- Sits between a drone's flight controller and its four rubber dampers. Together they must keep rotor vibration from the controller's sensors.
- Controller: 84 x 54 mm, 110 g, with M3 threads 7 mm deep in its underside at (±34, ±20) from its centre.
- Dampers: one under each thread, 0.7 N/mm upright, with an M3 stud 10 mm long that points up.
- The rotors shake at 21 to 38 Hz, and their blades at 42 to 77 Hz.
- Inside a dry nose; nothing may stand out beyond the controller's outline.
- 100 a year.

The controller is too light for its dampers. Four of them give 2.8 N/mm, and with 110 g they swing at √(2,800 / 0.11) / 2π = 25 Hz, right among the rotors' speeds. Softer dampers would sag no more than added mass does at the same frequency, but they would let the cables pull the controller about, so I add mass.

A steel plate of the controller's own outline, 84 x 54 mm, would weigh about 170 g at 4.76 mm thickness. With 280 g the frequency would drop to 16 Hz, below the slowest rotor.

Even 16 Hz is not low enough for the slowest rotor. Dampers hold vibration back only above √2 times their own frequency, here 22.5 Hz, and at 21 Hz these would magnify it by 1 / ((21 / 15.9)² - 1) = 1.35. So the plate is 15.88 mm thick and weighs about 450 g. With 560 g the controller swings at √(2,800 / 0.56) / 2π = 11 Hz, lets about 40% through at 21 Hz and sags 2 mm. Aluminium of the same size would add only about 150 g and leave it near 16 Hz. The cables' last stretch must hang loose, in fine cores, or it stiffens the dampers. The model holds only the plate, and still lacks these loose cables.

The added thickness hangs down between the dampers, so the controller stands no higher. Round each damper a room of 24 mm is cut from below, 3 mm clear of its 18 mm ball. The dampers are 22 mm high, so the plate stays 9 mm off the tray once they have sagged.

Over the dampers 4.76 mm of steel remains, which suits the studs: 5.2 mm of each is left to screw into the controller, so the dampers hold the plate without further screws. The holes are 3.4 mm. Type 304 needs no coating. The plate is laser-cut with 4 mm corners, and the rooms and holes are then milled and drilled in one clamping.

CAD program (OpenSCAD, mm):

```openscad
// Damper plate.

$fn = 96;

CLEARANCE = 3.4;  // M3
CONTROLLER = [84, 54];
DAMPER_PITCH = [34, 20];
DAMPER_PLATE_T = 4.76;  // over the dampers
// the plate hangs this much lower between the dampers, to swing at 11 Hz, and leaves each a round room
DAMPER_WEIGHT_T = 11.12;
DAMPER_ROOM = 24;
CORNER_R = 4;
SIDES = [-1, 1];
eps = 0.01;

module four(p) {
    for (a = SIDES, b = SIDES)
        translate([a * p[0], b * p[1], 0])
            children();
}

module rounded_rectangle(size, r) {
    offset(r = r)
        square([size[0] - 2 * r, size[1] - 2 * r], center = true);
}

module plate() {
    difference() {
        translate([0, 0, -DAMPER_WEIGHT_T])
            linear_extrude(height = DAMPER_WEIGHT_T + DAMPER_PLATE_T)
                rounded_rectangle(CONTROLLER, CORNER_R);

        four(DAMPER_PITCH) {
            // damper room
            translate([0, 0, -DAMPER_WEIGHT_T - eps])
                cylinder(d = DAMPER_ROOM, h = DAMPER_WEIGHT_T + eps);

            // screw hole
            translate([0, 0, -eps])
                cylinder(d = CLEARANCE, h = DAMPER_PLATE_T + 2 * eps);
        }
    }
}

plate();
```
